This is the body-side shell of a toy dog's rigid, hollow left front leg, which swings about 12.5 degrees each way.

Distances from the dog's middle plane, in mm; angles from the tail side upward, at mid-swing, with the toes 10 degrees forward:
- The body has a flat seat at 34.5, and through it an 8.25 bore, 29.6 to 34.5.
- Round the bore, at 10 radius, runs an arc slot 6.4 wide in the 2 mm wall, centred at 100 degrees. Its ends limit the swing.
- A drive lever fits from inside, 25 to 29.5, with a socket 7.75 across its round and 5.55 across its flats, which lie at -60 degrees. A 2.6 x 8 screw with an 8 mm head holds it.
- The outer shell, lined up and joined for good, meets it on a plane at 41.5 at the pivot, leaning out 1 in 10 downward.

A child may push or pull the toes with 45 N, up to 35 mm below the pivot. Pulled off a slot's end, the leg is held by the lever alone.

The leg's journal, key and stop are moulded on this shell, so no separate shaft is needed. It is injection moulded in ABS with a 1.8 mm wall.

An 8 mm journal runs in the body's bore. A 10.5 mm collar behind it faces the seat with 0.1 mm of play and keeps the leg's skin from rubbing. Beyond the journal a key with two flats, 5.3 mm apart, turns the lever. It ends 0.25 mm short of the lever's inner face, so the screw clamps the lever and not the key's end. 

A push at the slot's end gives 45 x 35 = 1,575 N mm. A 6 mm lug, 10 mm from the pivot, takes it as 158 N: about 19 MPa in bending. A pull off that end loads the key instead, with 1,575 / 42 mm³ = 38 MPa in shear, half over the 25 MPa or so at which ABS yields. This is the leg's weak spot, and this shell alone can't cure it: the journal already fills the body's bore, and the key the lever's socket. Three parts would have to change together:
- This shell needs a 10 mm journal, a 12.5 mm collar and a key 9.5 mm across its round and 6.3 mm across its flats: 1,575 / 80 mm³ = 20 MPa.
- The body needs a 10.25 mm bore, in a boss of 12.5 mm and no more, as the link that drives the lever passes 6.7 mm from the pivot.
- The lever needs a socket 9.75 by 6.55 mm in a 13 mm boss. The screw's 8 mm head would catch it by only 0.7 mm beside each flat, so a steel washer, 12 mm across and 0.5 mm thick, would have to go under the head.

The lead engineer is asked to decide on this before any of the three is made. Until then the shell keeps the sizes that fit, and its key doesn't withstand the 45 N pull.
 Two 2 mm pegs line up the outer shell for welding. A flat rim would give an ultrasonic weld nothing to melt first, so a ridge runs along the middle of the rim, 0.7 mm wide and 0.4 mm high. It melts into a layer 0.09 mm thick, and the rim itself stands that much back from the outer shell.

The part in build123d (millimetres):

```python
"""Left front leg inner.

The origin is on the pivot, 41.5 from the dog's middle plane: X to the tail, Y up, Z outward.
The leg is drawn with its toes 10 degrees back from mid-swing, so angles here are 10 more than at mid-swing.
"""

import math
from functools import cache
from build123d import *

WALL = 2.0
THIN = 1.8
DRAFT = 1
LEAST_DRAFT = 0.6
PLAY = 0.25
LEAD_IN = 0.3
PILOT = 2
BOSS = 5.4
SEAT = 34.5
JOURNAL = 8
JOURNAL_KEY = (7.6, 5.4)  # across its round, across its flats
STOP_LUG, STOP_RADIUS = 6, 10  # a lug on each leg runs in an arc slot in the body's seat and takes a push against the slot's ends
LEG_SEAM = 41.5
FRONT_LEG = dict(
    lobes=((-1.7, -4.2, 20.6, 17.7, 45, 16, 6.2, 0, 2.3), (-11, -16, 21, 12.8, 64, 13.3, 5, 0, 2.2), (-22, -33, 15.3, 9.7, 5, 12.5, 9, 0, 2.8),
           (-34, -32.7, 9.5, 9.5, 0, 6.5, 6.5, 0, 2.3), (-29, -34, 11.5, 8.4, 3, 15, 14, 6.5, 2.3)),
    spine=((-31, -33), (-12, -29), (-1, -3)), heading=(20, 55), splay=0.1, pegs=((5, 7), (-22, -33)), pose=-10, lever=-60, stop=100)
HIND_LEG = dict(
    lobes=((-1.3, 3.7, 23.3, 18, 25, 15, 6.2, 0, 2.2), (-7, -6, 17, 14.3, 95, 13.7, 5, 0, 2.1), (-4.4, -17.7, 16.4, 14.5, 0, 13, 5, 0, 2.45),
           (-5, -32.8, 18, 7.7, -4, 13.2, 8.5, 0, 3.1), (-25, -29, 9.7, 9.3, 0, 6.5, 6.5, 0, 2.3), (-18.5, -30.7, 13.3, 7.8, -7, 15.7, 11.3, 6.5, 2.3)),
    spine=((-21, -30), (6, -39), (0, 3)), heading=(22, 82), splay=0.04, pegs=((8, 11), (-14, -31)), pose=3, lever=90, stop=45)
PEG, PEG_BOSS = 2, 4.2  # locating pegs in welded shells
DIRECTOR, BOND_LINE = (0.7, 0.1, 0.4), 0.09  # energy director of a welded seam: foot, tip, height; the layer into which it melts
LEVER_Z, LEVER_HUB_Z, LEG_PLAY = (27, 29.5), 25, 0.1


def polar(at, r, angle):
    return at[0] + r * math.cos(math.radians(angle)), at[1] + r * math.sin(math.radians(angle))


def join(*solids):
    add(list(solids))


def cut(*solids):
    add(list(solids), mode=Mode.SUBTRACT)


def keep(solid):
    add(solid, mode=Mode.INTERSECT)


def lean(z0, z1, draft):
    return abs(z1 - z0) * math.tan(math.radians(draft))


def rod(at, d, z0, z1, draft=DRAFT):
    """A boss, or the pin that forms a hole: d across at its tip z0, growing with the draft toward z1."""
    tip = Plane((*at, z0), x_dir=(0.8, 0.6, 0), z_dir=(0, 0, z1 - z0))
    return Solid.make_cone(d / 2, d / 2 + lean(z0, z1, draft), abs(z1 - z0), tip) if draft else Solid.make_cylinder(d / 2, abs(z1 - z0), tip)


def spigot(at, d, z0, z1, draft=DRAFT):
    """A pin or journal with a lead-in at its tip z0."""
    pin = rod(at, d, z0, z1, draft)
    return pin.chamfer(LEAD_IN, None, [pin.edges().filter_by(GeomType.CIRCLE).sort_by(Axis.Z)[-1 if z0 > z1 else 0]])


def hole(at, d, z0, z1):
    """The pin that forms a hole from z1 down to z0, d across halfway along."""
    return rod(at, d - lean(z0, z1, DRAFT), z0, z1)


def bar(xs, ys, z0, z1, draft=DRAFT):
    """A rib or pocket: xs by ys at its tip z0, growing with the draft toward z1."""
    (x0, x1), (y0, y1) = sorted(xs), sorted(ys)
    ends = [Wire.make_polygon([(x0 - g, y0 - g, z), (x1 + g, y0 - g, z), (x1 + g, y1 + g, z), (x0 - g, y1 + g, z)]) for z, g in ((z0, 0), (z1, lean(z0, z1, draft)))]
    return Solid.make_loft(ends, ruled=True) if draft else Solid.make_box(x1 - x0, y1 - y0, abs(z1 - z0), Plane((x0, y0, min(z0, z1))))


def about(middle, width):
    return middle - width / 2, middle + width / 2


def above(z):
    return bar(about(0, 400), about(0, 400), z, z + 200, 0)


def flatted(d, flats, z0, z1, draft=0):
    """A round with two flats along X."""
    return (rod((0, 0), d, z0, z1, draft) & bar(about(0, 2 * d), about(0, flats), z0, z1, draft)).solid()


def lofted(rings, tolerance):
    """A solid under a smooth surface through open rings of points."""
    for ring in (rings[0], rings[-1]):
        middle = sum(ring, Vector()) / len(ring)
        normal = sum(((a - middle).cross(b - middle) for a, b in zip(ring, ring[1:])), Vector()).normalized()
        ring[:] = [p - normal * (p - middle).dot(normal) for p in ring]
    surface = Face.make_surface_from_array_of_points(rings, tol=tolerance, min_deg=3)
    first, last, one, other = surface.edges().sort_by(SortBy.LENGTH)
    ends = [Face(Wire([e, Edge.make_line(e @ 1, e @ 0)])) for e in (first, last)]
    return Solid(Shell([surface, Face.make_surface_from_curves(one, other.reversed()), *ends]))


def limb(leg, side, wall=0):
    """A leg, less a wall all round: its lobes flow together. True on the outer (1) or inner (-1) side of its seam."""
    lobes = [(x, y, a - wall, b - wall, *polar((0, 0), 1, tilt), *rest) for x, y, a, b, tilt, *rest in leg["lobes"]]

    def within(x, y, z):
        total = 0
        for cx, cy, a, b, c, s, outer, inner, toe, n in lobes:
            thick = outer if z > 0 else inner
            r, u, v = toe or thick, (x - cx) * c + (y - cy) * s, (y - cy) * c - (x - cx) * s
            total += (abs(u / a) ** n + abs(v / b) ** n + (max(abs(z) - thick + r, 0) / (r - wall)) ** n + 1e-6) ** (-20 / n)
        return total > 1

    def reach(t, cone, turn):
        x, y = [(1 - t) ** 2 * p + 2 * t * (1 - t) * q + t * t * r for p, q, r in zip(*leg["spine"])]
        (ahead, out), (across, up) = polar((0, 0), 1, cone), polar((0, 0), 1, turn)
        ux, uy = polar((0, 0), 1, leg["heading"][0] * (1 - t) + leg["heading"][1] * t)
        dx, dy, dz, near, far = ux * ahead - uy * out * across, uy * ahead + ux * out * across, 0.65 * side * out * up, 0, 40
        while far - near > 0.002:
            r = (near + far) / 2
            near, far = (r, far) if within(x + dx * r, y + dy * r, dz * r) else (near, r)
        return Vector(x + dx * r, y + dy * r, dz * r - leg["splay"] * (y + dy * r))

    stations = [(0, 176 - 86 * k / 24) for k in range(24)] + [(k / 44, 90) for k in range(44)] + [(1, 90 - 86 * k / 14) for k in range(15)]
    rings = [[reach(t, cone, 5 * k) for k in range(-6, 43)] for t, cone in stations]
    for _ in range(4):  # creases become fillets
        rings = [list(r) for r in zip(*[[line[0], *((a + b * 2 + c) / 4 for a, b, c in zip(line, line[1:], line[2:])), line[-1]] for line in rings])]
    return lofted(rings, 0.07)


def leg_side(leg, side, shift=0):
    """All that lies on the outer (1) or inner (-1) side of a leg's splayed seam."""
    return Rot(-math.degrees(math.atan(leg["splay"])) + (side < 0) * 180, 0, 0) * above(shift)


def inset(points, by):
    """The face inside a smooth closed line through points, seen along Z, drawn in by so much."""
    line = Edge.make_spline([(p[0], p[1]) for p in map(tuple, points)], periodic=True)
    anticlockwise = math.copysign(1, sum((line @ (k / 60)).cross(line % (k / 60)).Z for k in range(60)))
    moved = [line @ (k / 90) + Vector(0, 0, anticlockwise * by).cross(line % (k / 90)) for k in range(90)]
    return Face(Wire([Edge.make_spline(moved, periodic=True)]))


def director(line):
    """The energy director on a moulded rim that faces +Z, along a closed line. It melts into the bond line, so that the welded shells lie face to face."""
    (foot, tip, height), points = DIRECTOR, [line @ (k / 120) for k in range(120)]
    ridge = lambda way: Solid.make_loft([Pos(0, 0, z - BOND_LINE) * inset(points, way * width / 2).outer_wire() for z, width in ((-0.02, foot), (height, tip))], ruled=True)
    return ridge(-1) - ridge(1)


def leg_director(leg):
    """Along the middle of the inner shell's rim."""
    seam = Rot(-math.degrees(math.atan(leg["splay"])), 0, 0)
    return seam * director((seam.inverse() * limb(leg, -1, THIN / 2) & Face.make_rect(200, 200)).face().outer_wire())


@cache
def leg_shell(front, side):
    """The outer or inner shell of a left leg, about its pivot."""
    leg = FRONT_LEG if front else HIND_LEG
    pegs = [(at, -leg["splay"] * at[1]) for at in leg["pegs"]]
    end, collar = LEVER_HUB_Z + PLAY - LEG_SEAM, SEAT + LEG_PLAY - LEG_SEAM
    with BuildPart() as room:
        add(limb(leg, side, THIN))
        cut(*[rod(at, PEG_BOSS, z + side * 0.4, z + side * 25) for at, z in pegs])
        if side < 0:
            cut(rod((0, 0), BOSS, -3, -10))
    with BuildPart() as shell:
        add(limb(leg, side))
        keep(leg_side(leg, side, BOND_LINE if side < 0 else 0))  # the inner rim stands back by the bond line
        cut(room.part)
        if side > 0:
            cut(*[rod(at, PEG - 0.1, z + 9, z - 1) for at, z in pegs])
        else:
            join(*[spigot(at, PEG - 0.07, z + 3.5, z - 0.4) for at, z in pegs])
            join(leg_director(leg))
            join(rod((0, 0), JOURNAL + 2.5, collar, collar + 2.05), rod((0, 0), JOURNAL, LEVER_Z[1] - LEG_SEAM, collar, LEAST_DRAFT))
            join(Rot(0, 0, leg["lever"] - leg["pose"]) * flatted(*[size - 0.09 for size in JOURNAL_KEY], end, LEVER_Z[1] - LEG_SEAM, LEAST_DRAFT))
            join(spigot(polar((0, 0), STOP_RADIUS, leg["stop"] - leg["pose"]), STOP_LUG, SEAT - WALL - LEG_SEAM, -4.6, LEAST_DRAFT))
            cut(hole((0, 0), PILOT, end + 9.5, end - 1))
    return shell.part


result = leg_shell(True, -1)
```
